- Two of these, joined for good, make the ball that a mower's nose rolls on.
- Datum: ball centre; y runs along the axle, with y = 0 on the joint.
- The axle is 41 mm above the lawn.
- Each half holds a 608 bearing, 22 mm outside and 7 mm wide, from y = 16 to 23 mm. A 12 mm spacer runs between the bearings.
- The supporting rod passes 43 mm from the centre on one side, and runs in along the axle.
- A soft plug with a 23.2 mm barb closes the outer opening on the other side.
- Load: 38 N, and 115 N over bumps, from any direction round the axle.
- Wet grass, grit, sun.
- 20,000 a year.

The axle height makes the radius 41 mm, which passes the rod with 2 mm to spare. Both halves come from one mould, so each must fit its own twin.

Polypropylene suits the job: it is tough, sheds wet grass and welds well. Plain grades turn brittle in the sun, so it must be a black one with a UV stabiliser. The shell is 3 mm thick. A hub inside holds the bearing in a 21.9 mm seat, a light press, against a shoulder with an 18.7 mm opening that clears the spacer.

Six ribs, 1.4 mm thick at the joint and 2.2 mm near the pole, carry the load from hub to shell. They stand 1.8 mm past the joint and fit just inside the other half, so the two centre themselves before welding. The ribs are turned 15° off the axes, so those of the twin fall between them.

The ball is flattened at the pole, 38.7 mm out, where the hub opens. A small bead in that opening holds the plug. It is on both halves, though only one uses it.

The model, in FreeCAD:

```python
"""Ball half. Its ribs stand past the seam and centre the other half. Here z runs along the axle, where the brief has y."""

import math
import FreeCAD as App
import Part
from FreeCAD import Vector

LEAST_TAPER = 0.6
LEAST_DRAFT = math.tan(math.radians(LEAST_TAPER))
WALL = 3.0
BALL_R = 41
BALL_BEARING = (8, 22, 7, 12.5)
BALL_BEARING_Y = 16
BALL_HUB_R = 13.5


def polyline(*points):
    """The edges through points of (r, z)."""
    points = [Vector(r, 0, z) for r, z in points]
    return [Part.LineSegment(a, b).toShape() for a, b in zip(points, points[1:])]


def radius_arc(a, b, radius):
    """The short arc between two points of (r, z). It bulges to the left of the way for a positive radius."""
    a, b = Vector(a[0], 0, a[1]), Vector(b[0], 0, b[1])
    chord = b - a
    rise = radius - math.copysign(math.sqrt(radius ** 2 - (chord.Length / 2) ** 2), radius)
    side = chord.cross(Vector(0, 1, 0)).normalize()
    return Part.Arc(a, (a + b) * 0.5 + side * rise, b).toShape()


def revolved(edges):
    """Turns a closed profile about the piece's z axis."""
    return Part.Face(Part.Wire(edges)).revolve(Vector(0, 0, 0), Vector(0, 0, 1), 360)


def rib(a, b, root, tip_a, tip_b, thick):
    """A drafted rib along x from radius a to radius b, hanging from the level root. Its tip is lowest at b."""
    outline = [(a, root), (a + LEAST_DRAFT * (root - tip_a), tip_a),
               (b - LEAST_DRAFT * (root - tip_b), tip_b), (b, root)]
    points = [Vector(x, -5, z) for x, z in outline]
    plate = Part.Face(Part.makePolygon(points + points[:1])).extrude(Vector(0, 10, 0))

    # the drafted section runs past the plate at the root and the tip
    low, high = tip_b - 1, root + 1
    points = [Vector(a - 1, way * (thick / 2 + LEAST_DRAFT * (z - tip_b)), z)
              for z, way in ((low, -1), (low, 1), (high, 1), (high, -1))]
    wedge = Part.Face(Part.makePolygon(points + points[:1])).extrude(Vector(b - a + 2, 0, 0))
    return plate.common(wedge)


BALL_SEAT = BALL_BEARING[1] / 2 - 0.045

seat, inner = BALL_SEAT, BALL_R - WALL
pole = math.sqrt(BALL_R ** 2 - BALL_HUB_R ** 2)
hub_top = (BALL_HUB_R + 1.2, math.sqrt(inner ** 2 - (BALL_HUB_R + 1.2) ** 2))

half = revolved(
    [radius_arc((BALL_HUB_R, pole), (BALL_R - 0.01, 0.4), BALL_R)]
    + polyline((BALL_R - 0.01, 0.4), (BALL_R - 0.3, 0), (inner, 0))
    + [radius_arc((inner, 0), hub_top, -inner)]
    + polyline(hub_top, (BALL_HUB_R + 0.4, BALL_BEARING_Y - WALL), (seat - 1.5, BALL_BEARING_Y - WALL), (seat - 1.6, BALL_BEARING_Y - WALL / 2), (seat - 1.5, BALL_BEARING_Y),
               (seat, BALL_BEARING_Y), (seat, BALL_BEARING_Y + 3), (seat + 0.05, BALL_BEARING_Y + BALL_BEARING[2]), (seat + 0.5, BALL_BEARING_Y + BALL_BEARING[2] + 1),   # seat for a 608
               (seat + 0.7, pole - 3), (seat + 0.3, pole - 2.2), (seat + 0.4, pole - 0.8), (seat + 0.7, pole), (BALL_HUB_R, pole)))   # bead for the plug
# the start of the turn lies under the first rib, so that it splits no face
half = half.rotated(Vector(0, 0, 0), Vector(0, 0, 1), 15)

ball = Part.makeSphere(inner + 1)
rim = revolved(polyline((inner - 0.1, 0), (inner - 0.7, -3), (BALL_R, -3), (BALL_R, 0), (inner - 0.1, 0)))
blank = rib(BALL_HUB_R - 0.5, inner + 1, inner, BALL_BEARING_Y - 2, -2.5, 1.4)
ribs = [blank.rotated(Vector(0, 0, 0), Vector(0, 0, 1), 15 + 60 * i).common(ball).cut(rim) for i in range(6)]

result = half.fuse(ribs).removeSplitter()
Part.show(result)
```
